The left eyepiece of our binoculars never turns once it is set at the works. It still needs an outer ring that carries the rubber eyecup and covers the threaded joint.

Measure forward from the rear face of the metal lens cell. The cell offers a seat of 26.3 diameter over the first 4 mm. A groove 2.1 wide and 0.5 deep runs round the middle of that seat. The bridge arm's sleeve surrounds the cell from 6 mm forward; it is 33.3 across there and widens to 34.3 at 35.5 mm. Setting the cell can bring that sleeve 2 mm closer, and it must not touch your skirt. The eyecup has a band of 36.6 bore, 5 long and 1.1 thick, and needs a shoulder to sit against. Loads are only those of fingers and face. Volume: 50,000 a year.

Finger loads and a visible surface suit an ABS moulding, glued to the cell. A boss 4 mm long with a 2 mm wall fits the seat. The close part of its bore is 26.34 over 2.8 mm, and the rest opens slightly to lead the ring on. Most of the close part lies over the groove, so only its rear 0.95 mm bears on the seat; glue fills the groove.

A web 2 mm thick joins the boss to the skirt. The space between them is cored from the front, where the sleeve enters, so there is no thick lump to sink. The skirt is 39 mm across and reaches 16.5 mm forward, well over the sleeve's end. It stays at least 0.4 mm clear all round, also with the cell set 2 mm in. At that limit the sleeve's end, which is bored 28.4, just meets the front of the boss. There is no room to spare, but neither part turns once the cell is set.

At the back the outside steps down to 36.6 for 5 mm. That is the eyecup's seat, and the step is its shoulder, about as high as the cup's band is thick. The skirt's front edge is bevelled over 3 mm.

The part in OpenSCAD (millimetres):

```openscad
// Eyepiece ring. Z runs rearward, toward the eye; the rear face of the cell is at Z = 101.5 (CELL_END).

$fn = 96;

FIT = 0.04;
COVER_T = 2;
CELL_NUT = [90, 95.5];
DIOPTRE_TRAVEL = 2;
CELL_END = 101.5;
SEAT_D = 26.3;
RING_HUB = CELL_NUT[1] + DIOPTRE_TRAVEL;
RING_D = 39;
RING_SKIRT = 85;
RING_BEVEL = 3;
CUP_SEAT = 96.5;
CUP_SEAT_D = 36.6;

r = RING_D / 2;
seat = CUP_SEAT_D / 2;
hub = (SEAT_D + FIT) / 2;
web = CELL_END - COVER_T;

module ring() {
    inside = [[hub + 0.1, RING_HUB], [hub + 2, RING_HUB], [hub + 2.1, web], [r - 2.45, web]];
    rotate_extrude()
        polygon(concat(inside, [
            [r - 2.2, RING_SKIRT],
            [r - 0.6, RING_SKIRT],
            [r, RING_SKIRT + RING_BEVEL],
            [r - 0.15, CUP_SEAT],
            [seat, CUP_SEAT],
            [seat - 0.1, CELL_END],
            [hub, CELL_END],
            [hub, CELL_END - 2.8]
        ]));
}

ring();
```
